The middle section of a micro servo's case carries the motor and potentiometer below the gears and sets the gear centres. Datum: middle of the lower seam, z up, x along the case.
- Seams at z 0 and z 11, 23 x 12 mm outside at the upper one. The cover's lips, 0.43 thick and 0.8 high, enter from below; the top case must be located sideways.
- Motor at x 6.1: can 10 mm, 8 over flats facing the ends, top at z 9.3, nose 4 x 0.7.
- Potentiometer at x -5.5: 10 mm, 9 over flats, top at z 8.9, nose 2 x 0.9. Above it, a 3 x 0.3 washer with its top at z 10.2.
- Upright 1.18 mm gear pin at x 0.5, side load in its seat about 15 N. A 9.66 mm gear turns on it, underside at z 10.45.
- Axes true to the pin within a 0.1 zone.
- Four 1.2 mm screws pass at x ±10.2, y ±4.7.
- 50,000 a year.

The two noses and the pin set gear centres between them, so a single moulding holds all three. Nylon fills the 0.9 mm walls and thin lips.

The noses are tight by 0.04 mm, in seats of 3.96 and 1.96. The pin's seat is 1.14 mm and goes 2 mm below the deck, into a bridge left between the two pockets. Six crush ribs in each pocket, with 0.05 mm of grip, hold the bodies without asking for exact cans.

The deck lies 0.8 mm below the upper seam, which gives the gears height. A pad 0.25 mm high round the pin carries the gear at z 10.45, and the washer sits in a recess. Lips 0.5 mm high locate the top case; a rebate takes the cover's.

The screw holes are cored from both ends and meet half way, so no core pin has to stand 11 mm tall at 1.3 mm across. Walls draft by 0.5 degrees.

The part in FreeCAD (millimetres):

```python
"""Middle case. Origin: the middle of the lower seam. The gear deck is sunk into its top."""

import math
import FreeCAD as App
import Part
from FreeCAD import Vector

DRAFT = 0.5


def tan(angle):
    return math.tan(math.radians(angle))


CENTRES = 6
MOTOR_CENTRES = 5.6
OUTPUT_X = -5.5
PIN_X = OUTPUT_X + CENTRES
MOTOR_X = PIN_X + MOTOR_CENTRES
CASE_L, CASE_W, CASE_R, WALL = 23, 12, 0.6, 0.9
COVER_H = 5.5
MIDDLE_H = 11
FLARE = MIDDLE_H * tan(DRAFT)
SEAM_L, SEAM_W = CASE_L + 2 * FLARE, CASE_W + 2 * FLARE
UPPER_SEAM = COVER_H + MIDDLE_H
LOBE_D = 5.6
LIP_T, LIP_H, DECK_LIP_T, DECK_LIP_H, LIP_L, LIP_W, LIP_PLAY, LIP_TAPER = 0.43, 0.8, 0.7, 0.5, 16.8, 5.8, 0.05, 5
SCREW_X, SCREW_Y, POST_D = 10.2, 4.7, 2.4
SCREW_CLEAR = 1.3
DECK_SINK, DECK_T, POT_DECK_T, POCKET_DEPTH, POCKET_WALL, POCKET_LEAD, MOTOR_PLAY = 0.8, 0.9, 1.3, 3, 0.8, 0.25, 0.15
CRUSH_D, CRUSH_GRIP, CRUSH_Y = 0.6, 0.05, 2
TOWER_ROOM_D = 10
CORNERS = [(sx * SCREW_X, sy * SCREW_Y) for sx in (-1, 1) for sy in (-1, 1)]
DECK_TOP = UPPER_SEAM - DECK_SINK
END_PLAY = 0.05
MOULD_PLAY = 0.2
AXLE_PLAY = 0.02
PIN_BORE = 1.2
MOTOR_D = 10
MOTOR_FLATS = 8
MOTOR_NOSE_D = 4
POT_D = 10
POT_FLATS = 9
POT_NOSE_D = 2
NOSE_GRIP = 0.04
PIN_D = PIN_BORE - AXLE_PLAY
PIN_SEAT = 2
PIN_GRIP = 0.04
THRUST_PAD_D, THRUST_PAD_H = 2.8, 0.25
WASHER_D, WASHER_T = 3, 0.3  # DIN 433, M1.2


def rounded(length, width, radius, z):
    """A rectangular wire with rounded corners, centred on the Z axis."""
    x, y = length / 2 - radius, width / 2 - radius
    centres = [(x, y), (-x, y), (-x, -y), (x, -y)]
    arcs = [
        Part.makeCircle(radius, Vector(cx, cy, z), Vector(0, 0, 1), 90 * i, 90 * i + 90)
        for i, (cx, cy) in enumerate(centres)
    ]
    edges = []
    for i, arc in enumerate(arcs):
        following = arcs[(i + 1) % 4]
        edges += [arc, Part.makeLine(arc.Vertexes[-1].Point, following.Vertexes[0].Point)]
    return Part.Wire(edges)


def block(length, width, height, at, draft=0.0):
    """A block centred on at, narrowing with the draft. A negative height goes down."""
    inset = abs(height) * tan(draft)
    wires = []
    for x, y, z in ((length / 2, width / 2, 0), (length / 2 - inset, width / 2 - inset, height)):
        corners = [Vector(-x, -y, z), Vector(x, -y, z), Vector(x, y, z), Vector(-x, y, z)]
        wires.append(Part.makePolygon([at + p for p in corners + corners[:1]]))
    return Part.makeLoft(wires, True, True)


def peg(diameter, height, at, draft=0.0):
    """A round peg, narrowing with the draft. A negative height goes down."""
    axis = Vector(0, 0, 1 if height > 0 else -1)
    length = abs(height)
    if draft:
        return Part.makeCone(diameter / 2, diameter / 2 - length * tan(draft), length, at, axis)
    return Part.makeCylinder(diameter / 2, length, at, axis)


def flatted(diameter, flats, height, at, draft=0.0):
    """A round peg with two flats across X."""
    return peg(diameter, height, at, draft).common(block(flats, 2 * diameter, height, at, draft))


def lips(length, width, height, z, play=0.0, set_back=WALL - LIP_T, draft=0.0):
    """The locating lips of a seam: along the four walls, clear of the corner posts."""
    inset = 2 * set_back
    at = Vector(0, 0, z)
    along = block(length - inset + 2 * play, LIP_W + 6 * play, height, at, draft)
    across = block(LIP_L + 6 * play, width - inset + 2 * play, height, at, draft)
    return along.fuse(across)


def room(length, width, height, post=POST_D):
    """The room inside the walls, less the four screw posts."""
    inside = block(length - 2 * WALL, width - 2 * WALL, height, Vector(0, 0, 0), DRAFT)
    return inside.cut([peg(post, height, Vector(x, y, 0), -DRAFT) for x, y in CORNERS])


def relief(height):
    """What cuts the two posts beside the motor back from its can."""
    at = Vector(MOTOR_X, 0, 0)
    can = peg(MOTOR_D + 2 * MOTOR_PLAY, height, at, DRAFT)
    return can.common(block(MOTOR_FLATS + 2 * MOTOR_PLAY, 2 * SCREW_Y, height, at, DRAFT))


def bore(diameter, depth, at, draft=DRAFT, lead=0.0, down=False):
    """A cored hole: diameter at the mouth, with draft and a lead-in."""
    hole = peg(diameter, -depth if down else depth, at, draft)
    if lead:
        axis = Vector(0, 0, -1 if down else 1)
        hole = hole.fuse(Part.makeCone(diameter / 2 + lead, diameter / 2 - lead / 2, 1.5 * lead, at, axis))
    return hole


deck = DECK_TOP - COVER_H
frame = deck - DECK_T - POCKET_DEPTH
lip_inside = 2 * (WALL + LIP_PLAY + DECK_LIP_T)
pockets = ((MOTOR_X, MOTOR_D, MOTOR_FLATS, DECK_T), (OUTPUT_X, POT_D, POT_FLATS, POT_DECK_T))

middle = Part.makeLoft(
    [rounded(SEAM_L, SEAM_W, CASE_R, 0), rounded(CASE_L, CASE_W, CASE_R - FLARE, MIDDLE_H)], True, True
)

# The sunk deck, the lips that locate the top case, and the rebate for those of the cover
deck_lips = lips(CASE_L, CASE_W, DECK_LIP_H, MIDDLE_H, set_back=WALL + LIP_PLAY, draft=LIP_TAPER)
deck_lips = deck_lips.cut(
    block(LOBE_D + 2 * WALL, CASE_W, DECK_LIP_H, Vector(PIN_X, 0, MIDDLE_H), -LIP_TAPER)
)
middle = middle.fuse(deck_lips).removeSplitter()

top = MIDDLE_H + DECK_LIP_H
sink = -DECK_SINK - DECK_LIP_H
sunk = block(CASE_L - lip_inside, CASE_W - lip_inside, sink, Vector(0, 0, top), DRAFT)
sunk = sunk.cut([peg(POST_D + MOULD_PLAY, sink, Vector(x, y, top), -DRAFT) for x, y in CORNERS])
sunk = sunk.fuse(peg(TOWER_ROOM_D + 2 * LIP_PLAY, sink, Vector(PIN_X, 0, top), DRAFT))
middle = middle.cut(sunk)
middle = middle.cut(lips(SEAM_L, SEAM_W, LIP_H + 2 * END_PLAY, 0, LIP_PLAY))

# Room for motor and potentiometer
middle = middle.cut(room(SEAM_L, SEAM_W, frame, POST_D + MOULD_PLAY))
middle = middle.cut(relief(frame))

# Pockets of motor and potentiometer, each with six crush ribs and a lead-in, and the coring between them
for x, diameter, flats, floor in pockets:
    at = Vector(x, 0, frame)
    depth = deck - floor - frame
    rib_x = flats / 2 + CRUSH_D / 2 - CRUSH_GRIP
    rib_y = diameter / 2 + CRUSH_D / 2 - CRUSH_GRIP
    ribs = [(sx * rib_x, sy * CRUSH_Y) for sx in (-1, 1) for sy in (-1, 1)] + [(0, -rib_y), (0, rib_y)]
    pocket = flatted(diameter + MOULD_PLAY, flats + MOULD_PLAY, depth, at, DRAFT)
    pocket = pocket.cut([peg(CRUSH_D, depth, at + Vector(rx, ry, 0), -DRAFT) for rx, ry in ribs])
    middle = middle.cut(pocket)
    middle = middle.cut(flatted(diameter + POCKET_LEAD, flats + POCKET_LEAD, 2.5 * POCKET_LEAD, at, 20))

coring = block(4.2, MOTOR_D, POCKET_DEPTH, Vector(PIN_X, 0, frame))
coring = coring.cut(block(4.2, THRUST_PAD_D, POCKET_DEPTH, Vector(PIN_X, 0, frame)))
for x, diameter, flats, _ in pockets:
    coring = coring.cut(
        flatted(diameter + 2 * POCKET_WALL, flats + 2 * POCKET_WALL, POCKET_DEPTH, Vector(x, 0, frame))
    )
middle = middle.cut(coring)

# Tight seats for the bearing noses of motor and potentiometer, which set the gears' centres, and the recess of the thrust washer
middle = middle.cut(bore(MOTOR_NOSE_D - NOSE_GRIP, DECK_T, Vector(MOTOR_X, 0, deck - DECK_T), draft=0, lead=0.2))
middle = middle.cut(bore(POT_NOSE_D - NOSE_GRIP, POT_DECK_T, Vector(OUTPUT_X, 0, deck - POT_DECK_T), draft=0, lead=0.2))
middle = middle.cut(bore(WASHER_D + MOULD_PLAY, WASHER_T, Vector(OUTPUT_X, 0, deck), draft=0, down=True))

# Thrust pad and tight seat of the gear pin
middle = middle.fuse(peg(THRUST_PAD_D, THRUST_PAD_H, Vector(PIN_X, 0, deck))).removeSplitter()
middle = middle.cut(
    bore(PIN_D - PIN_GRIP, PIN_SEAT + THRUST_PAD_H, Vector(PIN_X, 0, deck + THRUST_PAD_H), draft=0, lead=0.15, down=True)
)

# Screw holes, cored from both ends
mouth = SCREW_CLEAR + FLARE
for x, y in CORNERS:
    middle = middle.cut(bore(mouth, MIDDLE_H / 2, Vector(x, y, 0)))
    middle = middle.cut(bore(mouth, MIDDLE_H / 2, Vector(x, y, MIDDLE_H), down=True))

result = middle.removeSplitter()
Part.show(result)
```
